The fitter of a prosthetic leg sets the ankle coil's preload by hand with a seat that moves along an M26 × 1 thread, 18 mm long, on a barrel. Taking the centre of the strut's eye as datum, the barrel's threaded end lies 26 mm away and the coil's end 36 mm away in the normal setting; the coil is 43 mm outside with a 27 mm bore, its rate is 150 N/mm and it presses with up to 3.8 kN. The seat must pass over the eye's 22.6 mm shank and must not creep in use; one goes into each of 40 legs a year.

A threaded ring does this with one part. One turn moves it 1 mm and changes the load by 150 N, fine enough for fitting.

In the normal setting 10 mm of its thread sits on the barrel. At 3.8 kN that is about 9 MPa of shear over some 400 mm², and the coil presses its face with about 5 MPa. 6061 is enough, turned from bar, and the ring's thread, 24.9 mm across its crests, clears the eye's shank.

The face is 42 mm across and flat, nearly the coil's full width. The ring is 16.5 mm long, and its back tapers to 30 mm toward the eye.

The rim has a position every 20°. Seventeen are 3 mm holes for a pin spanner, so the fitter can take a fresh hold after a short swing. The eighteenth position is tapped M3 for a grub screw that locks the ring on its thread.

The part in CadQuery (millimetres):

```python
"""Ankle preload collar."""

import math
import cadquery as cq

DAMPER_D = 26
ANKLE_PRELOAD = dict(d=42, back_d=30, back=19.5, rim=25, face=36, holes=18)
SPANNER_HOLE_D, SPANNER_HOLE_DEPTH, SPANNER_HOLE_DROP = 3, 3, 2.5
GRUB_SCREW = 3


def drilled(d, depth, point=118):
    """A blind hole down from z = 0 that ends in a drill's point."""
    top = 1  # clear of the round surface
    tip = d / 2 / math.tan(math.radians(point / 2))
    return (
        cq.Workplane("XZ")
        .polyline([(0, top), (d / 2, top), (d / 2, -depth), (0, -depth - tip)])
        .close()
        .revolve(360, (0, 0), (0, 1))
    )


def turned_piece(profile):
    """A round piece from its half section (radius, z)."""
    return cq.Workplane("XZ").polyline(profile).close().revolve(360, (0, 0), (0, 1))


def preload_outside(sizes):
    r = sizes["d"] / 2
    return [(r, -sizes["face"]), (r, -sizes["rim"]), (sizes["back_d"] / 2, -sizes["back"])]


sizes = ANKLE_PRELOAD

outside = preload_outside(sizes)
collar = turned_piece([(DAMPER_D / 2, outside[0][1]), *outside, (DAMPER_D / 2, outside[-1][1])])

spanner_hole = (
    drilled(SPANNER_HOLE_D, SPANNER_HOLE_DEPTH)
    .rotate((0, 0, 0), (1, 0, 0), -90)
    .translate((0, sizes["d"] / 2, -sizes["rim"] - SPANNER_HOLE_DROP))
)
for k in range(1, sizes["holes"]):
    collar = collar.cut(spanner_hole.rotate((0, 0, 0), (0, 0, 1), k * 360 / sizes["holes"]))

grub_hole = (
    cq.Workplane("XZ", origin=(0, 0, -(sizes["rim"] + sizes["face"]) / 2))
    .circle(GRUB_SCREW / 2)
    .extrude(-sizes["d"])
)
result = collar.cut(grub_hole)
```
